The power receptacle of a servo motor needs a sealed, earthed stand on the flat side of the housing. Datum: housing face, z = 0.

- Housing: four M4 threads on a rectangle 42 mm along the shaft by 63 mm across. Three motor leads come up through a grommet, 29 x 15 mm at its lip, centred 11 mm to the rear.
- Receptacle: flange 50.8 mm square, four M3 screws on a 39.7 mm square, tail 41.3 mm across; tail and solder cups reach 15 mm down. Its seat may be at most 49 mm above the housing.
- Leads 2.3 mm thick need room for a full loop with bends of 7 mm radius.

Both joints get flat gaskets 1 mm thick, squeezed to 0.8, and must also conduct to earth. The room also holds an earth terminal, 10 mm forward and 16 off centre. IP65; 12,000 a year.

A hollow box with bosses and ribs, at 12,000 a year, suits die casting in A380. Both joint faces are then milled.

The box is 53 mm square at its foot and 33.5 mm high. Below the solder cups that leaves 18.5 mm for the loop of leads, in a room 46 mm square. Four corner bosses, only in the upper 12.5 mm, take the M3 threads and leave the room below open.

The foot is 56 x 73 mm and 5 mm thick, with its M4 holes outside the box, where a key reaches them and no water can follow them in. Two ribs on each flank stand between the screws.

Each gasket lies in a recess 0.8 mm deep, 53.6 mm square below and 50 mm round above. The screws therefore draw bare metal onto bare metal, which sets the squeeze and makes the earth path.

CAD program (build123d, mm):

```python
"""Pedestal."""

import functools
import math
from build123d import *

STOCK = 0.5
PEDESTAL_W, PEDESTAL_H, PEDESTAL_R = 53, 33.5, 4
FLANK_RIB_W, FLANK_RIB_OUT, FLANK_RIB_H, FLANK_RIB_PITCH = 5, 3.5, 30, 27  # two on each flank
BASE_L, BASE_W, BASE_T, BASE_SCREWS = 56, 73, 5, (42, 63)
PEDESTAL_ROOM = 46
PEDESTAL_TOP = 4
PEDESTAL_BOSS = 3
PEDESTAL_BOSS_L = 12.5
PEDESTAL_THREAD = 8
GASKET_GAP = 0.8
RECESS_R = 3.5
BASE_RECESS, TOP_RECESS = 53.6, 50  # in the pedestal
POWER_SHELL = (50.8, 39.7, 3.6, 44.45, 27, 41.3)  # MIL-DTL-5015 box receptacle, size 28: flange, hole pitch, flange thickness, thread (1 3/4-18 UNS), barrel length (6.4 longer than the standard's), tail diameter
ON_BASE, UNDER_TOP = (Align.CENTER, Align.CENTER, Align.MIN), (Align.CENTER, Align.CENTER, Align.MAX)


def corners(a, b):
    """The corners of an a by b rectangle."""
    return [(i * a / 2, j * b / 2) for i, j in ((1, 1), (-1, 1), (-1, -1), (1, -1))]


def lean(height, angle):
    return height * math.tan(math.radians(angle))


def outline(points, plane=Plane.XY):
    """A sketch through corners (x, y) or (x, y, radius)."""
    with BuildSketch(plane) as sketch:
        with BuildLine():
            Polyline([p[:2] for p in points], close=True)
        make_face()
        for radius in sorted({p[2] for p in points if len(p) > 2}):
            rounded = [p[:2] for p in points if p[2:] == (radius,)]
            fillet([v for v in sketch.vertices() if any(math.dist((v.X, v.Y), p) < 1e-5 for p in rounded)], radius)
    return sketch.sketch


def half_section(points):
    """A sketch through (radius, z) corners, to be revolved about z."""
    return outline(points, Plane.XZ)


def drafted(sketch, z, height, angle):
    """The sketch, laid at z and drawn out by height (downward if negative), narrowing by the draft angle."""
    with BuildPart() as part:
        extrude(Pos(0, 0, z) * sketch, abs(height), dir=(0, 0, math.copysign(1, height)))
        draft(part.faces().filter_by(Axis.Z, reverse=True), Plane((0, 0, z), z_dir=(0, 0, math.copysign(1, height))), angle)
    return part.part


def rounded_box(length, width, radius, at=(0, 0)):
    with BuildSketch() as sketch:
        with Locations(at):
            RectangleRounded(length, width, radius)
    return sketch.sketch


def blind_hole(d, depth, core=None, core_depth=None):
    """A drilled hole from z = 0 downward, ending in the drill's point; with core, it is tapped d to depth."""
    r, floor = (core or d) / 2, core_depth or depth
    tapped = [(d / 2, -depth), (r, -depth)] if core else []
    with BuildPart() as hole:
        revolve(half_section([(0, 0), (d / 2, 0), *tapped, (r, -floor), (0, -floor - lean(r, 20))]), Axis.Z)
    return hole.part


def pedestal_room():
    """The pedestal's hollow, between the four bosses for the receptacle's screws."""
    with BuildSketch() as room:
        Rectangle(PEDESTAL_ROOM, PEDESTAL_ROOM)
        with Locations(corners(POWER_SHELL[1] + 10, POWER_SHELL[1] + 10)):
            RectangleRounded(10 + 2 * PEDESTAL_BOSS, 10 + 2 * PEDESTAL_BOSS, PEDESTAL_BOSS, mode=Mode.SUBTRACT)
        fillet([v for v in room.vertices() if max(abs(v.X), abs(v.Y)) > PEDESTAL_ROOM / 2 - 1e-3], 2)
    return room.sketch


@functools.cache
def pedestal_casting():
    with BuildPart() as pedestal:
        add(drafted(rounded_box(BASE_L, BASE_W, 5), -STOCK, BASE_T + STOCK, 2))
        add(drafted(rounded_box(PEDESTAL_W, PEDESTAL_W, PEDESTAL_R), BASE_T, PEDESTAL_H + STOCK - BASE_T, 1))
        with Locations(corners(FLANK_RIB_PITCH, PEDESTAL_W)):
            add(drafted(rounded_box(FLANK_RIB_W, 2 * FLANK_RIB_OUT, 2), BASE_T, FLANK_RIB_H - BASE_T, 1))
        base = next(f for f in pedestal.faces().filter_by(Plane.XY) if abs(f.center().Z - BASE_T) < 1e-3)
        fillet(base.inner_wires()[0].edges(), 0.8)
        add(drafted(pedestal_room(), -STOCK, PEDESTAL_H - PEDESTAL_TOP + STOCK, 1.7), mode=Mode.SUBTRACT)
        add(drafted(rounded_box(PEDESTAL_ROOM + 0.4, PEDESTAL_ROOM + 0.4, 2), -STOCK, PEDESTAL_H - PEDESTAL_BOSS_L + STOCK, 1.9), mode=Mode.SUBTRACT)
        with Locations([(*p, PEDESTAL_H + STOCK) for p in corners(POWER_SHELL[1], POWER_SHELL[1])]):
            Cone(0.9, 1.4, PEDESTAL_THREAD, align=UNDER_TOP, mode=Mode.SUBTRACT)
        with Locations((0, 0, PEDESTAL_H - PEDESTAL_TOP)):
            Cone(POWER_SHELL[5] / 2 + 0.3, POWER_SHELL[5] / 2 + 0.7, PEDESTAL_TOP + STOCK, align=ON_BASE, mode=Mode.SUBTRACT)
    return pedestal.part


with BuildPart() as pedestal:
    add(pedestal_casting())
    split(bisect_by=Plane.XY, keep=Keep.TOP)
    split(bisect_by=Plane.XY.offset(PEDESTAL_H), keep=Keep.BOTTOM)
    extrude(rounded_box(BASE_RECESS, BASE_RECESS, RECESS_R), GASKET_GAP, mode=Mode.SUBTRACT)
    with Locations((0, 0, PEDESTAL_H)):
        Hole(TOP_RECESS / 2, GASKET_GAP)
    with Locations(corners(*BASE_SCREWS)):
        Hole(2.25)
    with Locations([(*p, PEDESTAL_H) for p in corners(POWER_SHELL[1], POWER_SHELL[1])]):
        add(blind_hole(3, PEDESTAL_THREAD, 2.5, PEDESTAL_THREAD + 2), mode=Mode.SUBTRACT)

result = pedestal.part
```
